The battery of a 70 kg indoor robot slides in from behind, low over a steel base plate. We need the piece that it slides onto and stops against in front.

Datum: the plate's top, under the battery's middle; x across, y aft, z up.

1. Battery: 147 × 260 × 85 mm, 5 kg, its underside 6 mm above the plate.
2. It runs on two felt strips, 26 × 220 × 4 mm, at x ±35, which are stuck to this part.
3. A foam pad, 120 × 20 mm, sits between the battery's front face and this part, squeezed to 2 mm. Its middle is 16 mm above the plate.
4. The plate has M4 threads at x ±58, y ±90.
5. Shelf walls stand at x ±77. A separate stop closes the rear at y 130.
6. Braking reaches 1.7 m/s².
7. Quantity: 200 a year.

Felt of 4 mm under a battery that sits 6 mm up leaves 2 mm for the tray. I take 2 mm mild steel, laser-cut, bent once and zinc-plated.

The floor is 137 mm wide, which keeps it 8.5 mm clear of the shelf walls. It ends at y 125, 5 mm short of the rear stop. Behind it stays open, so the battery can slide straight in.

In front, the sheet turns up into a lip. Its inner face stands 2 mm ahead of the battery, the foam's squeezed thickness. The lip is 26 mm high because the foam pad reaches from 6 to 26 mm. Braking presses the battery on it with 5 × 1.7 = 8.5 N, which bends the lip by less than 2 MPa, so strength doesn't set the thickness.

Four 4.5 mm holes meet the plate's threads. They lie outside the felt, and a low M4 button head, 2.2 mm high, stays under the sliding battery.

CAD program (CadQuery, mm):

```python
"""Battery tray. It is open behind, where the battery slides in and out."""

import cadquery as cq


def pairs(*points):
    """Each point and its mirror image across x = 0."""
    return [(side * x, *rest) for x, *rest in points for side in SIDES]


def corners(x, y):
    return pairs((x, -y), (x, y))


SIDES = (1, -1)  # left, right
CLEAR = {3: 3.4, 4: 4.5, 5: 5.5, 6: 6.6, 8: 9}  # clearance holes
SHEET = 2  # plain brackets, bent at a radius of one thickness
BATTERY = (147, 260, 85)
SIDE_GAP = 2
TRAY_LIP, TRAY_END, TRAY_SCREWS = 26, 125, corners(58, 90)

half = BATTERY[1] / 2 + SIDE_GAP  # to the inner face of the lip
bend = 2 * SHEET  # outer radius

tray = (
    cq.Workplane("YZ")
    .moveTo(-half - SHEET, TRAY_LIP)
    .lineTo(-half - SHEET, bend)
    .tangentArcPoint((-half - SHEET + bend, 0), relative=False)
    .lineTo(TRAY_END, 0)
    .lineTo(TRAY_END, SHEET)
    .lineTo(-half - SHEET + bend, SHEET)
    .tangentArcPoint((-half, bend), relative=False)
    .lineTo(-half, TRAY_LIP)
    .close()
    .extrude(BATTERY[0] / 2 - 5, both=True)
)
screws = cq.Workplane("XY").pushPoints(TRAY_SCREWS).circle(CLEAR[4] / 2).extrude(SHEET, both=True)

result = tray.cut(screws)
```
